The foot of a drinks stand that rides on a round robot vacuum, 342 mm across. Guests look down on it, so it should hide as little as possible. Datum: middle of its underside; front is −y.

- On top, in the middle, stands the column's socket, 75 mm across. It brings down 65 N with a full load.
- Below, four hook-and-loop pads of 50 mm hold it, on a radius of 110 mm, at 52, 142, 232 and 322 degrees from +x.
- At y = −153 mm the vacuum's infrared receiver, 19 mm across, rises to 7 mm above the underside. It moves up to 5 mm to the rear when the bumper is hit, and must never be touched.
- Indoors, with spilt beer and daily wiping.
- 2,000 a year.

Clear acrylic hides least, and it can be cemented to an acrylic socket without hardware. A flat outline suits the laser, which needs no tool at this volume and leaves the edge clear. It also leaves stress in the edge, which would craze under cement, beer and cleaners, so the cut plate is annealed at 80 °C before the socket is cemented on.

Thickness follows from bending between socket and pads. The moment is 65 N x (110 − 37.5) mm, spread over the socket's 236 mm edge, or 20 N mm per mm. At 5 mm thick that gives 6 x 20 / 25 = 5 MPa, a low stress, as cemented acrylic needs. The added effect of side pushes is to be tested.

The disc is 320 mm across, inside the vacuum's outline and beyond the pads, which reach 135 mm from the middle.

The receiver rises above the plate's top and reaches 162.5 mm from the middle, past the disc's edge, so a closed hole wouldn't do. A notch 49 mm wide, open to the front, leaves 15 mm at each side and still 10 mm behind when the bumper is pushed in. The two corners at its mouth are rounded by 1.5 mm, for hands and cloths meet them.

CAD program (build123d, mm):

```python
"""Base plate."""

import math
from build123d import *

PLATE_D, PLATE_T, PLATE_NOTCH = 320, 5, 49
CORNER_R = 1.5
RECEIVER_Y = -153


def polar(r, angle, about=(0, 0)):
    return about[0] + r * math.cos(math.radians(angle)), about[1] + r * math.sin(math.radians(angle))


def belt(*circles, grow=0):
    """The outline that a belt would take round circles (x, y, r), listed counter-clockwise."""
    ring = [(x, y, r + grow) for x, y, r in circles]
    pairs = list(zip(ring, ring[1:] + ring[:1]))
    out = [math.degrees(math.atan2(b[1] - a[1], b[0] - a[0]) - math.acos((a[2] - b[2]) / math.dist(a[:2], b[:2]))) for a, b in pairs]
    with BuildSketch() as sketch:
        with BuildLine():
            for k, (a, b) in enumerate(pairs):
                CenterArc(a[:2], a[2], out[k - 1], (out[k] - out[k - 1]) % 360)
                Line(polar(a[2], out[k], a), polar(b[2], out[k], b))
        make_face()
    return sketch.sketch


with BuildPart() as plate:
    with BuildSketch() as plan:
        Circle(PLATE_D / 2)
        add(belt((0, RECEIVER_Y, PLATE_NOTCH / 2), (0, -PLATE_D, PLATE_NOTCH / 2)), mode=Mode.SUBTRACT)  # clears the receiver
        fillet(plan.vertices().sort_by(Axis.Y)[:2], CORNER_R)
    extrude(amount=PLATE_T)

result = plate.part
```
